This block lets a front wheel steer: it turns up to 46 degrees on a vertical 16 mm kingpin between yoke jaws 104 mm apart, whose back wall lies 32 mm inboard of the pin's axis and meets them in 9 mm radii. A flanged bronze bush is pressed into each end, with a 20 mm seat 25 long and a flange 28 mm across and 1.9 thick. The wheel's carrier plate is welded on in a plane 20 mm outboard of the axis, and a steering arm on one 20 mm ahead of it. Hard braking twists the block with 400 N m about a level axis across the cart, and the tyre force behind it, 1.6 kN at a radius of 256 mm, also pushes the block rearward. The yearly need is 120, for wet roads.

Two flat faces for welding and one straight bore describe a piece of square bar. I saw it from 40 mm bright S355, so both weld faces lie 20 mm from the axis without milling.

As the block turns, its corners reach 28.3 mm from the axis, which leaves 3.7 mm to the yoke's back wall. At the radii beside the jaws, sharp ends would leave 0.4 with the block midway, but only 0.15 once the cart's weight has closed the play at the upper jaw. That is too little: 0.2 mm of wear on the flange would let the corners rub on the yoke near full lock. So both ends have a 2 mm chamfer all round, which opens this gap to 1.5 mm. The block's length is 99.5 mm. With two flanges of 1.9 it fills 103.3 of the 104 mm between the jaws, and 0.7 is left for free turning.

One 20 mm hole is drilled and reamed right through, so the two bushes share an axis. The reaming waits until the plate and the arm are welded on, as their heat pulls the bore out of true. Their middles are 74.5 mm apart, and the braking twist loads each with 400 / 0.0745 = 5.4 kN. Half the rearward push, 0.8 kN, adds to this at the lower bush and makes 6.2 kN. On 16 × 25 mm that is 15 MPa, acceptable for bronze in short peaks. The 10 mm wall round the bore gives the welds a solid base.

The part in OpenSCAD (millimetres):

```openscad
// Knuckle.

$fn = 96;

KNUCKLE = [40, 40, 99.5];
KING_BUSH = [20, 25, 28, 1.9];  // bush: seat, length, flange, flange thickness
END_CHAMFER = 2;  // keeps the turning corners off the radii beside the yoke's jaws

module knuckle() {
    difference() {
        hull() {
            cube(KNUCKLE - [0, 0, 2 * END_CHAMFER], center = true);
            cube(KNUCKLE - [2 * END_CHAMFER, 2 * END_CHAMFER, 0], center = true);
        }
        cylinder(d = KING_BUSH[0], h = 2 * KNUCKLE[2], center = true);
    }
}

knuckle();
```
